- Closes the front of an engine hood, and lets in most of the cooling air: at least 0.2 m² open.
- The mouth leans back 17.5°. It is 765 wide and 703 high along the slope, with its upper corners rounded. Datum: mid-width, at the deck.
- Behind it is a steel frame with six M8 threads, at ±362 across and 50, 340 and 630 up.
- These are fixed behind the panel and must stay when it comes off:
  - battery switch, 56 across, at 240 to the machine's left (on the right as one faces the panel) and 185 up;
  - camera, 56 across, at 0 and 650;
  - two lamps, 90 across, at ±250 and 645.
- It carries no load but knocks, and is removed to reach the electronics.
- Outdoors, wet and hot. 40 a year.

Air area and removal decide this part. A flat sheet of 2.5 mm S235, laser-cut and powder coated, does both. At 40 a year the laser cuts the grille without any tool.

Slots of 155 × 11 stand at a pitch of 16 in four columns, which leaves 5 mm bars. Five slots are left out round the battery switch. The other 131 have 1,680 mm² each, together 0.22 m².

The lamps get holes of 94, the camera and the switch 60. The panel therefore lifts off over them with 2 mm all round, and no cable has to be undone. The grille ends below the lamps, so the top stays a plain band.

The sheet is 763 wide, 1 mm clear of the hood on each side. Six 9 mm holes take the screws. Outline and slots have their edges broken by 0.3 mm, since hands hold them.

CAD program (build123d, mm):

```python
"""Front panel. The cooling air's grille. It carries nothing, and opens the way to the control box."""

from math import dist, pi
from build123d import *

SIDES = (-1, 1)
CLEAR = {4: 4.3, 5: 5.5, 6: 6.6, 8: 9, 10: 11, 12: 13.5, 16: 17.5}
EDGE_BREAK, BREAK_FROM = 0.3, 45  # on cut edges that a hand meets; round holes under this diameter only lose their burr
HOOD_Y = 385
HOOD_T = 2.5
HOOD_R = 30
PANEL_H = 700
PANEL_SCREWS = [(s * 362, h) for s in SIDES for h in (50, 340, 630)]
ISOLATOR = (240, 185)  # from mid-width at the deck: to the machine's left, up the slope; z = 0 is the outer face
HOOD_CAMERA = (0, 650)
HOOD_LAMPS = [(s * 250, 645) for s in SIDES]
AIR_SLOT, AIR_PITCH = 11, 16  # 0.22 m2 here; with the hood's side vents 0.25 m2 in, and 0.20 m2 out at its rear: 100 Pa at the engine's 1.2 m3/s


def holes(points, d):
    """Round holes in the sketch at hand."""
    with Locations(*points):
        Circle(d / 2, mode=Mode.SUBTRACT)


def break_edges(sheet, size, holes_from=BREAK_FROM):
    """Chamfers outline, windows and holes on both sides of the sheet at hand; size 0 leaves them square, as they are cut."""
    if not size:
        return
    faces, beside, rims, sides = sheet.faces(), {}, [], set()
    for face in faces:
        for edge in face.edges():
            beside.setdefault(edge, []).append(face)
    for _ in SIDES:
        side = [max((face for face in faces if face not in sides), key=lambda face: face.area)]
        for face in side:  # a side runs on through its bends
            for edge in face.edges():
                for other in (f for f in beside[edge] if f not in side):
                    angle = other.normal_at(edge @ 0.5).get_angle(face.normal_at(edge @ 0.5))
                    if angle < 2:
                        side.append(other)
                    elif angle > 60 and not (edge.is_closed and edge.length < pi * holes_from):
                        rims.append(edge)
        sides.update(side)
    chamfer(rims, size)


def slot_room(slot, t, size):
    """What a slot takes out of a sheet between z = 0 and t, with a chamfer at both mouths."""
    with BuildPart(mode=Mode.PRIVATE) as room:
        extrude(slot, t, dir=(0, 0, 1))
        if size:
            with BuildSketch():
                add(slot)
                offset(amount=size)
            extrude(amount=size, taper=45)
            mirror(about=Plane.XY.offset(t / 2))
    return room.part


def hood_section(low, high, gap=0):
    """What fills the hood's mouth, in the sketch at hand."""
    half = HOOD_Y - HOOD_T - gap
    with BuildSketch(mode=Mode.PRIVATE) as face:
        Polygon((-half, low), (half, low), (half, high), (-half, high), align=None)
        fillet(face.vertices().group_by(Axis.Y)[-1], HOOD_R + 3)
    add(face.sketch)


edge = EDGE_BREAK

slots = [(168 * (i - 1.5), 56 + AIR_PITCH * j) for i in range(4) for j in range(34)]
slot = slot_room(SlotOverall(155, AIR_SLOT), HOOD_T, edge)
with BuildPart() as panel:
    with BuildSketch():
        hood_section(5, PANEL_H + 2, 1)
        holes(PANEL_SCREWS, CLEAR[8])
        holes([ISOLATOR, HOOD_CAMERA], 60)
        holes(HOOD_LAMPS, 94)
    extrude(amount=-HOOD_T)
    break_edges(panel, edge)
    with Locations(*[(*p, -HOOD_T) for p in slots if dist(p, ISOLATOR) > 45]):
        add(slot, mode=Mode.SUBTRACT)

result = panel.part
```
